This part carries a customer's load arm on the carriage of an upright lift. Distances are from the carriage's mounting face outward, and along the travel from the carriage's middle (plus is up).

- Arm: lies on a face at −6, looking up. Four M5 screws: 28 apart at 31 out, 24 apart at 56.5 out. Their heads go underneath.
- Carriage: M4 threads, 8.5 deep, at ±20.5 along and ±13 across; two 3 mm dowels at −18 and +19 along, 20.5 across, standing out 4.5.
- A fixed 7 mm rod runs along the travel, its axis 4 out, on the centreline. It is in place before this part goes on.
- Frame plates reach 10 out; keep within ±27 along to miss them, and within 59 across.
- Payload 5 kg; in a jam 792 N along the travel, at worst all on the outer screws.
- 300 a year, dry air.

The jam is the worst load. I mill foot and blade from one block of 6061-T6, because a bolted corner would sit where bending is highest. The blade is 9.5 × 49. From the outer screws to the foot's top is 47.5 mm, so stress at the root is 792 × 47.5 / 737 mm³ = 51 MPa. The thickness also sinks the M5 heads 5.5 and leaves 4 mm under them.

The foot is 54 long, all the length allowed between the plates, and takes in all four carriage screws. It is 9 thick, with a groove 9 wide and 8 deep for the rod, 0.5 mm clear above it. Only 1 mm remains over the groove, so the strips either side, 20 mm wide each, carry the load.

The groove is open below, so the bracket drops over the fitted rod. A hole and a slot take the dowels. Anodised.

The part in build123d (millimetres):

```python
"""Bracket. Origin: on the centreline, 21 behind the carriage's mounting face and 44 below the carriage's middle.

x points up along the travel, -y outward from the carriage, z across.
"""

from build123d import *

NX = (-1, 0, 0)
PY = (0, 1, 0)
NY = (0, -1, 0)
BOTH = (1, -1)
CLEAR = {2.5: 2.9, 3: 3.4, 4: 4.5}
CBORE = {2.5: 5, 3: 6, 4: 7.5}
LEAD_IN = 0.3
REAM_STOCK, REAM_RUN_OUT = 0.2, 0.6  # a blind reamed hole is drilled this much smaller and deeper
DOWEL_D = 3
DOWEL_DEPTH = 5.5
DOWEL_SLOT = 1


def corners(a, b, centre=0):
    return [(centre + i * a / 2, j * b / 2) for i, j in ((1, 1), (-1, 1), (-1, -1), (1, -1))]


TIE_D, TIE_Y = 7, -25
BLOCK_X = 44
BLOCK_L = 54
FOOT_X, FOOT_W, FOOT_TOP, FOOT_Y = BLOCK_X, 49, -30, -21
FOOT_L = BLOCK_L
BLADE_X, BLADE_T, BLADE_TIP, BLADE_TIP_R, BLADE_EDGE_R, BLADE_ROOT_R = 28.5, 9.5, -86.5, 2, 0.8, 1
BLADE_HOLES = [(y, side * pitch / 2) for y, pitch in ((-52, 28), (-77.5, 24)) for side in BOTH]
BLADE_CBORE_D = 10.5
BLADE_HOLE_D, BLADE_CBORE_DEPTH = 5.5, 5.5  # for M5 cap screws
FOOT_SCREWS, FOOT_CBORE = corners(41, 26, FOOT_X), 4.2
FOOT_DOWELS = [(26, 20.5), (63, 20.5)]
TIE_GROOVE_W, TIE_GROOVE_Y = TIE_D + 2, TIE_Y - TIE_D / 2 - 0.5


def on_x(x, spots):
    return [(x, y, z) for y, z in spots]


def on_y(y, spots):
    return [(x, y, z) for x, z in spots]


def facing(points, way):
    """Places whose z axis points along way."""
    return [Location(Plane(point, z_dir=way)) for point in points]


def across_x(x):
    """Sketch plane with y to the right and z up."""
    return Plane.YZ.offset(x)


def across_y(y):
    """Sketch plane with x to the right and z up; it looks toward -y."""
    return Plane.XZ.offset(-y)


def screw_holes(points, way, d, cbore):
    with Locations(*facing(points, way)):
        CounterBoreHole(CLEAR[d] / 2, CBORE[d] / 2, cbore)


def seats(points, way, d, depth):
    """Reamed or bored holes with a lead-in."""
    with Locations(*facing(points, way)):
        Hole(d / 2, depth)
        Cone(d / 2, d / 2 + LEAD_IN, LEAD_IN, align=(Align.CENTER, Align.CENTER, Align.MAX), mode=Mode.SUBTRACT)


def pin_holes(points, way, d=DOWEL_D, depth=DOWEL_DEPTH):
    seats(points, way, d, depth)
    with Locations(*facing(points, way)):
        Hole((d - REAM_STOCK) / 2, depth + REAM_RUN_OUT)


def hole_and_slot(points, way):
    """Takes a pair of dowels: the slot points at the hole."""
    hole, slot = map(Vector, points)
    pin_holes([hole], way)
    with BuildSketch(Plane(slot, x_dir=slot - hole, z_dir=way)) as mouth:
        SlotCenterToCenter(DOWEL_SLOT, DOWEL_D + 2 * LEAD_IN)
    with BuildSketch(Plane(slot, x_dir=slot - hole, z_dir=way).offset(-LEAD_IN)) as throat:
        SlotCenterToCenter(DOWEL_SLOT, DOWEL_D)
    loft([mouth.sketch, throat.sketch], ruled=True, mode=Mode.SUBTRACT)
    extrude(throat.sketch, LEAD_IN - DOWEL_DEPTH, mode=Mode.SUBTRACT)


with BuildPart() as bracket:
    with BuildSketch(across_y(FOOT_TOP)), Locations((BLADE_X + BLADE_T / 2, 0)):
        RectangleRounded(BLADE_T, FOOT_W, BLADE_EDGE_R)
    extrude(amount=FOOT_TOP - BLADE_TIP)
    with BuildSketch(across_x(BLADE_X)), Locations((BLADE_TIP / 2, 0)):
        RectangleRounded(-BLADE_TIP, FOOT_W, BLADE_TIP_R)
    extrude(amount=BLADE_T, mode=Mode.INTERSECT)
    with Locations(*facing(on_x(BLADE_X, BLADE_HOLES), NX)):
        CounterBoreHole(BLADE_HOLE_D / 2, BLADE_CBORE_D / 2, BLADE_CBORE_DEPTH)
    with BuildSketch():
        with Locations((FOOT_X, FOOT_Y)):
            Rectangle(FOOT_L, FOOT_Y - FOOT_TOP, align=(Align.CENTER, Align.MAX))
        with Locations((BLADE_X + BLADE_T / 2, FOOT_TOP - BLADE_ROOT_R)):
            Rectangle(BLADE_T + 2 * BLADE_ROOT_R, BLADE_ROOT_R, align=(Align.CENTER, Align.MIN))
            with GridLocations(BLADE_T + 2 * BLADE_ROOT_R, 0, 2, 1):
                Circle(BLADE_ROOT_R, mode=Mode.SUBTRACT)
    extrude(amount=FOOT_W / 2, both=True)
    with BuildSketch(across_y(FOOT_Y)), Locations((FOOT_X, 0)):
        Rectangle(FOOT_L, TIE_GROOVE_W)
    extrude(amount=FOOT_Y - TIE_GROOVE_Y, mode=Mode.SUBTRACT)
    screw_holes(on_y(FOOT_TOP, FOOT_SCREWS), NY, 4, FOOT_CBORE)
    hole_and_slot(on_y(FOOT_Y, FOOT_DOWELS), PY)

result = bracket.part
```
